Please design the lower support for a 27 inch notice screen on a small outdoor vehicle. The screen weighs 6.5 kg and leans back 21°. An upper support takes the other half of its weight.

Datum: the middle of the line between the screen's two lower feet, on their back faces. The feet take M6 screws from the front, 212 mm to each side; nobody can hold a nut behind them. Two upright square posts stand behind, 40 mm deep, with their outer faces 250 mm to each side. Measured straight back, square to the screen, their front faces are 260 mm from the datum. The posts can be welded to.

Allow 3 g for road shocks. The space is dry but dusty. One per vehicle, 100 vehicles a year.

The screen stands 260 mm ahead of its posts, so the support is a bracket with two long arms. I make it as one U from a strip of S235, 30 mm wide and 3 thick, laser-cut and bent twice. The legs are 290 mm long and 500 apart inside, so they slide over the posts' outer faces and overlap them by 30 mm for welding.

The strip stands on edge against the weight. Half the screen at 3 g is 96 N, or 48 N a leg. About 280 mm out that gives 13.5 N m on 450 mm³, 30 MPa. Laid flat, the same strip would have a tenth of that section.

The crosspiece has two 8.75 mm holes, 424 mm apart, for pressed-in M6 nuts, so the screen goes on from the front with one key.

The part in FreeCAD (millimetres):

```python
"""Lower carrier. x runs across the screen, y up along it and z out of its front; the brief's datum lies at (0, 0, -79)."""

import FreeCAD as App
import Part
from FreeCAD import Vector

SIDES = (-1, 1)  # right, left
TUBE = 40
RAIL_Y = 230
RAIL_OUT = RAIL_Y + TUBE / 2
CLINCH_D = 8.75
DISPLAY_Z, DISPLAY_SCREWS = (-79, -34), (212, 270)


def fillet_bends(shape, z, radius):
    """Rounds the corners that run along y at height z."""
    edges = [e for e in shape.Edges if abs(e.CenterOfMass.y) < 1e-6 and abs(e.CenterOfMass.z - z) < 1e-6 and abs(e.Length - 30) < 1e-6]
    return shape.makeFillet(radius, edges)


leg = 290
t = 3

back = DISPLAY_Z[0]
outer, inner = RAIL_OUT + t, RAIL_OUT
profile = Part.makePolygon([Vector(x, -15, z) for x, z in (
    (outer, back - leg), (outer, back), (-outer, back), (-outer, back - leg),
    (-inner, back - leg), (-inner, back - t), (inner, back - t), (inner, back - leg),
    (outer, back - leg),
)])
part = Part.Face(profile).extrude(Vector(0, 30, 0))
part = fillet_bends(part, back, 4 + t)
part = fillet_bends(part, back - t, 4)

for s in SIDES:
    part = part.cut(Part.makeCylinder(CLINCH_D / 2, t + 2, Vector(s * DISPLAY_SCREWS[0], 0, back - t - 1)))

result = part
Part.show(result)
```
